A seabed station is lowered over a fixed post, and this part under its floor has to find the post and centre on it. Measured from the pad, the post is 78 high and 114.3 across, with a 15 x 45° nose and a 20 mm cross hole at height 44. The floor's underside is at 68, and the floor has a 116 hole for the post. This part is welded to that underside. The station may arrive 30 mm off centre. A sprung bolt with an 18 mm tip comes in from one side at height 44 to lock into the post, and a lift of 5 kN then pulls up on that tip. The station's weight rests elsewhere, on the pad. It works in seawater for five years; 30 are needed a year.

It is round about the post's axis, so it is turned from 316 hollow bar.

The lower end is a 45° funnel, the same slope as the post's nose. Its mouth is 160 and the nose's tip is 84.3, so it catches the post from (160 − 84.3) / 2 = 38 off. Above it the bore is 116, in line with the floor's hole, with 0.85 clearance all round. The bore starts 22 up from the mouth, so the post is already centred when its nose reaches the bolt.

The socket is 66 long and stops 2 short of the pad, so it never carries the weight. A 19 hole through one wall, 42 above the mouth, guides the bolt's tip. The wall there is 12 thick: 5,000 / (18 × 12) = 23 MPa of bearing. The hole is drilled in a jig, because it has to meet the post's own.

The part in build123d (millimetres):

```python
"""Seat socket. The station is lowered straight over the host's post. The solid's z counts up from the funnel's mouth, which is 2 above the pad; FLOOR_TOP, LATCH_Z and SEAT_Z count from the pad."""

from build123d import *

FLOOR_TOP, FLOOR_T = 80, 12
SEAT_OD, SEAT_ID, SEAT_H, FUNNEL_H, FUNNEL_RIM = 140, 116, 66, 22, 6  # the 45 degree funnel finds that post from 38 aside, and has centred it when its nose meets the latch
LATCH_Z = 44
TIP_HOLE = 19
DOWN = (Align.CENTER, Align.CENTER, Align.MAX)


def frame(origin, z_dir, x_dir=None):
    return Plane(origin=origin, x_dir=x_dir, z_dir=z_dir).location


SEAT_Z = FLOOR_TOP - FLOOR_T - SEAT_H


def bore(places, d, depth):
    """Flat-ended holes into the faces at these places."""
    with Locations(*places):
        Cylinder(d / 2, depth, align=DOWN, mode=Mode.SUBTRACT)


def turned(points):
    """The half section of a turned piece, from (radius, z) corners."""
    with BuildSketch(Plane.XZ, mode=Mode.PRIVATE) as section:
        Polygon(*points, align=None)
    return section.sketch


inside, outside = SEAT_ID / 2, SEAT_OD / 2
rim = inside + FUNNEL_H + FUNNEL_RIM
with BuildPart() as seat:
    revolve(turned([(inside + FUNNEL_H, 0), (rim, 0), (rim, FUNNEL_RIM), (outside, FUNNEL_RIM + rim - outside), (outside, SEAT_H), (inside, SEAT_H), (inside, FUNNEL_H)]), Axis.Z)
    bore([frame((outside, 0, LATCH_Z - SEAT_Z), (1, 0, 0))], TIP_HOLE, outside)

result = seat.part
```
